- This piece carries the camera mast of an outdoor patrol robot, and 35 kg of customer's equipment, on top of four posts.
- Datum: mast axis, on the underside. x runs across the robot.
- Posts: 25 mm square aluminium tubes at x = ±75, y = ±56.
- Mast foot on top: six M8 screws on a 70 mm circle, the first on the x axis; their length is free.
- A cable socket hangs underneath, held by two M4 screws at y = ±28. Its 39 mm body rises through the piece with a greased O-ring, 2 mm cord in a 37 mm groove, 2.6 to 5.3 mm above its flange; squeeze 25%.
- Worst load, over a kerb: 1.35 kN down, with 120 N m of tilting from the mast.
- Damp air, no standing water. One per robot, 100 a year.

A flat plate on four posts does this, laser-cut from 5052-H32, which welds to the tubes.

I check 8 mm across the socket's hole, the weakest line. There 148 − 41.5 − 8 leaves 98 mm of width, so the section modulus is 98 × 8² / 6 = 1,050 mm³. The vertical load over the 150 mm span gives 1,350 × 150 / 4 / 1,050 = 48 MPa. Half the tilting moment adds 57. Together that is 105 MPa, against a yield of about 190. The same 8 mm gives the M8 screws one diameter of thread.

The outline, 186 × 148 mm, stands 5.5 mm beyond the posts all round for the weld.

The socket's hole is bored to 40 mm after cutting, which squeezes the cord into 1.5 mm. A 20° cone, 2 mm long, leads the ring in from below. Six M8 and two M4 threads are drilled and tapped.

The part in FreeCAD (millimetres):

```python
"""Mast table."""

import math
import FreeCAD as App
import Part
from FreeCAD import Vector

PLUG_HOLE = 40
SOCKET_FIX = 56
SEAL_LEAD_L, SEAL_LEAD_ANGLE = 2, 20  # the cone that squeezes a socket's greased O-ring into its bored hole
MAST_PCD = 70
BEAM_X = 75
MAST_POST_Y = 56
TABLE_T = 8
BOTH = (1, -1)


def tan(degrees):
    return math.tan(math.radians(degrees))


SOCKET_SCREWS = [Vector(0, s * SOCKET_FIX / 2, 0) for s in BOTH]


def seal_bore(length):
    """A harness socket's hole, from the face z = 0 that its O-ring enters by."""
    r = PLUG_HOLE / 2
    points = [(0, 0), (r + SEAL_LEAD_L * tan(SEAL_LEAD_ANGLE), 0), (r, SEAL_LEAD_L), (r, length), (0, length), (0, 0)]
    profile = Part.Face(Part.makePolygon([Vector(x, 0, z) for x, z in points]))
    return profile.revolve(Vector(0, 0, 0), Vector(0, 0, 1), 360)


width, depth = 2 * BEAM_X + 36, 2 * MAST_POST_Y + 36
table = Part.makeBox(width, depth, TABLE_T, Vector(-width / 2, -depth / 2, 0))
corners = [e for e in table.Edges if e.BoundBox.ZLength > TABLE_T / 2]
table = table.makeFillet(10, corners)

holes = []
for k in range(6):
    a = math.radians(60 * k)
    holes.append(Part.makeCylinder(4, TABLE_T, Vector(MAST_PCD / 2 * math.cos(a), MAST_PCD / 2 * math.sin(a), 0)))
for p in SOCKET_SCREWS:
    holes.append(Part.makeCylinder(2, TABLE_T, p))
holes.append(seal_bore(TABLE_T))

result = table.cut(holes)
Part.show(result)
```
